This is the left fixed rail of a stacker's mast. It guides a moving frame that lifts 1400 kg.

Datum: the rail's foot and the middle of its width; forward is toward the forks. A guide roller on the frame, 75.2 x 28, climbs inside the rail from 40 to 1462 mm and presses forward or back with up to 13.7 kN. The frame also leans on a second roller of that size. Its stub has a 20 mm spigot, welded into the rail 1805 up and 22.7 forward.

Ties join this rail to the right one: 50 mm thick from 1560 up, and 25 mm thick at the very top, above the second roller. Two blocks, 80 wide, are welded to its outer face at 120 and 600, and small guard lugs to its back.

Bending reaches 5 kN m. Room: 50 deep, 1900 high. 200 left-hand rails a year, painted.

A roller that pushes both ways wants a channel, and mast channel comes in bars, so I saw it to length.

The section is 106 wide and 45 deep, 15 thick all round, in S355. Its flanges stand 76 apart, so the 75.2 roller has 0.8 mm of play. The section modulus is about 63,600 mm³, and 5 kN m gives 79 MPa.

The top roller's axis lies 22.7 forward, so its tread reaches 60 mm from the middle, past the channel's edge at 53. The forward flange has to go there. I cut it away over the top 125 mm, which starts 12 mm below the roller. The web stays whole and takes the stub's spigot in a 20 mm hole.

The length is 1880: the roller ends at 1843, and the top tie has its 25 mm from 1855 up.

The rollers' tracks are masked when the welded mast is painted.

CAD program (CadQuery, mm):

```python
"""Outer rail. The left one; -x is forward. Its forward flange is cut away at the top for the roller that the inner mast leans on"""

import cadquery as cq

MAST_Y = 473
MAST_Z = (40, 1920)
RAIL_W = 106
RAIL_H = 45
RAIL_T = 15
TOP_ROLLER_Z = 1845
TRACK = (30, 20, 1500)
TRACK_Y = 448
TRACK_PLAY = 0.1
RAIL_NOTCH = 125
ROLLER_D = 75.2
STUB_SPIGOT = 20
TOP_ROLLER_Y = TRACK_Y + TRACK[1] / 2 + TRACK_PLAY + ROLLER_D / 2


def both_sides(*points):
    """The right half of an outline, and its mirror image on the way back."""
    return [*points, *[(-p[0], *p[1:]) for p in reversed(points) if p[0]]]


def rail_section():
    return cq.Workplane("XY").polyline(
        both_sides((RAIL_W / 2, 0), (RAIL_W / 2, RAIL_H), (RAIL_W / 2 - RAIL_T, RAIL_H), (RAIL_W / 2 - RAIL_T, RAIL_T))
    ).close()


length = MAST_Z[1] - MAST_Z[0]
notch = (
    cq.Workplane("XY")
    .box(RAIL_W / 2, RAIL_H - RAIL_T, RAIL_NOTCH, centered=False)
    .translate((-RAIL_W / 2, RAIL_T, length - RAIL_NOTCH))
)
spigot_hole = (
    cq.Workplane("XZ")
    .center(MAST_Y - TOP_ROLLER_Y, TOP_ROLLER_Z - MAST_Z[0])
    .circle(STUB_SPIGOT / 2)
    .extrude(-RAIL_T)
)
rail = rail_section().extrude(length).cut(notch).cut(spigot_hole)

result = rail
```
